When a gripper is lowered onto a row of sleepers, adjustable soles land on them and set its height. Two legs carry each sole, one on either side of an arm. Design the leg. Heights are from the sole's top face in its lowest normal position.

- The sole is 65 mm wide where the leg stands on it.
- The leg lies flat against a post 40 mm wide, whose top is at 348. The post has M16 threads at 123 and 298, and a second pair at 208 and 268.
- The sole must rise 90 mm from the normal position, in any step. For wooden sleepers it must also go 30 mm lower.
- Load: 3.5 kN upwards on a leg, doubled for shock.
- Adjusted with a spanner, outdoors.
- 160 a year.

Stepless height calls for slots and clamping bolts. The leg is a 10 mm S355 plate, laser-cut, 65 mm wide like the sole and 358 mm high.

Two upright slots, 17.5 mm wide, let an M16 bolt travel 90 mm each. Their bolt positions run from 33 to 123 mm and from 208 to 298 mm above the foot. In the normal low position the bolts sit at the upper ends, and the leg can rise by the full 90 mm. For wooden sleepers both bolts move to the second pair of threads. They are 60 mm apart, so both fit in the upper slot with the leg 30 mm lower.

Beside a slot 475 mm² remains, and 7 kN gives 15 MPa. The weak point is slip: only bolt friction holds the height, so both bolts must be properly tight.

The part in CadQuery (millimetres):

```python
"""Stop leg, drawn lying flat: y runs up the leg from its foot, which stands on the sole's top face.

SOLE_Z, STOP_POST_Z, STOP_BOLTS_Z and STOP_POST_TOP are heights from a level 207 below that face.
"""

import cadquery as cq

CLEAR = {8: 9, 10: 11, 12: 13.5, 16: 17.5}
ARM = 140
STOP_POST = (40, 25, 250)
STOP_POST_Z = 305
STOP_BOLTS_Z = (330, 505)
STOP_W, STOP_T, STOP_TRAVEL, SOLE_T, SOLE_Z = 65, 10, 90, 20, 187
STOP_POST_TOP = STOP_POST_Z + STOP_POST[2]
STOP_FACE = ARM / 2 + STOP_POST[1]
STOP_BRIDGE = (STOP_POST[0], 2 * STOP_FACE, STOP_T)
STOP_LEG_H = STOP_POST_TOP + STOP_BRIDGE[2] - SOLE_Z - SOLE_T


def make_stop_leg():
    slots = (
        cq.Workplane("XY")
        .pushPoints([(0, z - SOLE_Z - SOLE_T - STOP_TRAVEL / 2) for z in STOP_BOLTS_Z])
        .slot2D(STOP_TRAVEL + CLEAR[16], CLEAR[16], 90)
        .extrude(STOP_T)
    )
    return (
        cq.Workplane("XY")
        .box(STOP_W, STOP_LEG_H, STOP_T, centered=(True, False, False))
        .edges("|Z and >Y")
        .fillet(5)
        .cut(slots)
    )


result = make_stop_leg()
```
